- Covers the pump end of a coolant tank, carries pump, float switch and filler, and gets stepped on (1.3 kN) with wet shoes.
- Datum: the tank's outer corner at the head end, aisle side. X runs toward the tail, Y across.
- Supports: walls along X = 0, Y = 0 and Y = 1092; bars 5 wide at Y = 391, 681 and 901; an angle at X = 770 to 800, shared with the next lid from X = 785.
- The casing fills X > 567, Y < 365 at the height of the lid's top. From there it leans over the lid, rising toward the head at 60 degrees.
- M6 threads below: (505, 18), (65, 18), (18, 546), (725, 1074), (65, 1074).
- Pump, 8 kg: (352, 511), spigot 100, four M6 on 115. Float switch: (293, 193), four M6 on 130. Both sit on flat round plates, 160 across. Filler: (565, 471), neck 80, cap 140.
- Two screens, 538 long, centred at (325, 791), lift out by hand without tools.
- 150 a year.

People scrape this lid with their shoes, so it is bare 5052 aluminium, which needs no paint against coolant. It is punched from 5 mm sheet on a turret press, which also embosses the 1.5 mm tread ribs. They are 5 mm wide, like those of the next lid, which is of the same sheet, so one tool presses both. The ribs stop short of seats and edges, so that the plates under pump and switch lie flat.

- **Outline:** an L that passes the casing with 2 mm of play.
- **Screen opening:** 560 x 180 leaves 11 mm at each end of the screens and room for hands. Its long edges lie about 17 mm from a bar, so they hardly bend under a foot.
- **Pump and switch:** holes of 97 and 60 mm let their lower parts through. Eight 8.7 mm holes take pressed-in M6 nuts, as nobody can hold a nut underneath.

Beside the aisle wall the sheet spans 385 mm, and a step on a patch of 100 mm bends it with 1300 x (385/4 - 100/8) = 109,000 N mm. A strip about 330 mm wide shares this, which makes 79 MPa, where 5052-H32 yields at about 190. At the free edge by the casing the strip is only about 215 mm wide, which makes 122 MPa. Sheet of 3 mm would reach 220 and 340 MPa, and so need another bar.

The screen opening needs a loose cover. Without it, chips dropped on the opening's pump side would bypass the screens, and the 57 mm gaps beside the screens could catch a heel or a toe. The cover is a piece of its own, which is asked of the tank's designer, and no tank may go out without it. It is of the same 5 mm sheet, 580 x 220, with the same tread, and weighs 1.9 kg. It has two 28 mm finger holes at X = 175 and 475, Y = 850, where fingers clear the screens' lips and chips still meet the screens. A longer cover would lie on the lid's ribs, which start 12 mm from the opening's tail end.

Across the opening's 180 mm a step bends the cover with 1300 x (180/4 - 100/8) = 42,000 N mm. A strip about 210 mm wide shares this, which makes 48 MPa and a sag of 0.9 mm. The screens end 1 mm below the cover.

Two strips of the sheet, 15 mm deep, keep the cover in place with 1 mm of play. They stand on edge underneath, welded on their inner sides. Both start at the opening's tail end; the one on the pump's side is 558 mm long, the other 528 mm. Turned round, the cover would bring its finger holes over the pump's side. So the lid fills one corner of the opening, at the head end and away from the pump: the longer strip then lands on it, and the cover doesn't go down.

The pump's nuts sit 57.5 - 48.5 = 9 mm from the edge of its hole. Pressed-in M6 nuts need about 8.6 mm, or the edge bulges and they lose their grip. A hole of 101 mm, to suit the spigot, would leave them only 7 mm. The pump still passes the 97 mm hole: its spigot is 5 mm long and ends inside the 6 mm plate, and below that the pump is 96 mm across.

The model, in CadQuery, is of the lid alone:

```python
"""Front lid. x runs toward the head: the brief's X is 3565 - x, and its Y is y + 181. The underside lies at z = 0.
The incline is the part of the casing that leans over the lid; its heights count from the workshop's floor."""

import math
import cadquery as cq

HALF = 184
SHEET = 3
BASE = 8  # the tank's underside stands so high above the workshop's floor
ANGLE = 60
SIN, COS = math.sin(math.radians(ANGLE)), math.cos(math.radians(ANGLE))
FOOT_X = 2888  # where the incline's underside meets the floor
CLEAR_M6 = 6.6
CLINCH = {4: (7.9, 2, 5.4), 6: (11, 4, 8.7)}  # clinch nuts: diameter, height and hole
TANK_X, TANK_Y, TANK_H = (2320, 3565), (-181, 911), 178
TANK_TOP = BASE + TANK_H
LID_T = 5  # bears a step on the 385 mm beside the aisle wall
LID_SPLIT_X = 2780
LID_TOP = TANK_TOP + LID_T
TREAD_PITCH = 60
TREAD_L = 27
TREAD_W = 5
TREAD_H = 1.5
WINDOW_X, WINDOW_Y = (2960, 3520), (520, 700)
WINDOW_CORNER = 20  # one corner stays filled, so that the opening's loose cover fits only one way round
LID_EDGE = 18
LID_SCREWS = [(x, TANK_Y[0] + LID_EDGE) for x in (3060, 3500)] + [(TANK_X[1] - LID_EDGE, 365)] + [(x, TANK_Y[1] - LID_EDGE) for x in (2840, 3500)]
SEAT_D = 160
PUMP_AT = (3213, 330)
PUMP_HOLE = 97  # passes the pump's lower part, 96 across, and leaves the nuts 9 mm to its edge
PUMP_CIRCLE = 115
FLOAT_AT = (3272, 12)
FLOAT_CIRCLE = 130
FILLER_AT = (3000, 290)
FILLER_D = 140
FILLER_NECK = 80


def slope(s, n):
    """x and z of a point of the incline."""
    return FOOT_X + s * COS - n * SIN, s * SIN + n * COS


def level(n, z):
    """The point at height z that lies n inside the incline's underside."""
    return slope((z - n * COS) / SIN, n)


def polar(r, degrees, about=(0, 0)):
    return about[0] + r * math.cos(math.radians(degrees)), about[1] + r * math.sin(math.radians(degrees))


def bolt_circle(d, about=(0, 0)):
    return [polar(d / 2, a, about) for a in (45, 135, 225, 315)]


LID_HEEL = (level(0, LID_TOP + TREAD_H)[0] + 2, HALF + 2)  # the corner that goes round the incline
FRONT_TREAD = dict(x=(LID_SPLIT_X, TANK_X[1]), y=TANK_Y, windows=[(WINDOW_X, WINDOW_Y), ((0, LID_HEEL[0]), (-HALF, LID_HEEL[1]))],
                   rounds=[(PUMP_AT, SEAT_D), (FLOAT_AT, SEAT_D), (FILLER_AT, FILLER_D), *[(p, 12) for p in LID_SCREWS]])


def tread_places(x, y, windows, rounds):
    """x, y and angle of each rib of a lid's tread. Seats and edges stay plain."""
    half, reach = TREAD_PITCH / 2, TREAD_L / 2 + 8.5
    grid = [(TANK_X[1] - half * (i + 1), TANK_Y[0] + half * (j + 1), 45 if i % 2 else -45)
            for i in range(int((TANK_X[1] - TANK_X[0]) / half)) for j in range(i % 2, int((TANK_Y[1] - TANK_Y[0]) / half), 2)]
    within = lambda p, xs, ys, more: xs[0] - more < p[0] < xs[1] + more and ys[0] - more < p[1] < ys[1] + more
    return [p for p in grid if within(p, x, y, -reach) and not any(within(p, *w, reach) for w in windows) and all(math.dist(p[:2], at) > d / 2 + reach for at, d in rounds)]


def front_lid_plan():
    plan = (
        cq.Workplane("XY")
        .polyline([(LID_HEEL[0], TANK_Y[0]), (TANK_X[1], TANK_Y[0]), (TANK_X[1], TANK_Y[1]), (LID_SPLIT_X + 0.25, TANK_Y[1]), (LID_SPLIT_X + 0.25, LID_HEEL[1]), LID_HEEL])
        .close()
        .polyline([(WINDOW_X[0], WINDOW_Y[0]), (WINDOW_X[1], WINDOW_Y[0]), (WINDOW_X[1], WINDOW_Y[1] - WINDOW_CORNER), (WINDOW_X[1] - WINDOW_CORNER, WINDOW_Y[1]), (WINDOW_X[0], WINDOW_Y[1])])
        .close()
    )
    for places, d in (([PUMP_AT], PUMP_HOLE), ([FLOAT_AT], 60), ([FILLER_AT], FILLER_NECK), (LID_NUTS, CLINCH[6][2]), (LID_SCREWS, CLEAR_M6)):
        plan = plan.pushPoints(places).circle(d / 2)
    return plan


LID_NUTS = bolt_circle(PUMP_CIRCLE, PUMP_AT) + bolt_circle(FLOAT_CIRCLE, FLOAT_AT)
places = tread_places(**FRONT_TREAD)

rib = cq.Workplane("XY").rect(TREAD_L + 2 * TREAD_H, TREAD_W + 2 * TREAD_H).extrude(TREAD_H, taper=45)
tread = (
    cq.Workplane("XY")
    .pushPoints([cq.Location((x, y, 0), (0, 0, 1), a) for x, y, a in places])
    .eachpoint(lambda loc: rib.val().moved(loc))
)

lid = front_lid_plan().extrude(LID_T).edges("|Z").edges(">X").fillet(2 * SHEET)

# the tread is pressed: ribs on top, the same hollows underneath
result = lid.union(tread.translate((0, 0, LID_T))).cut(tread)
```
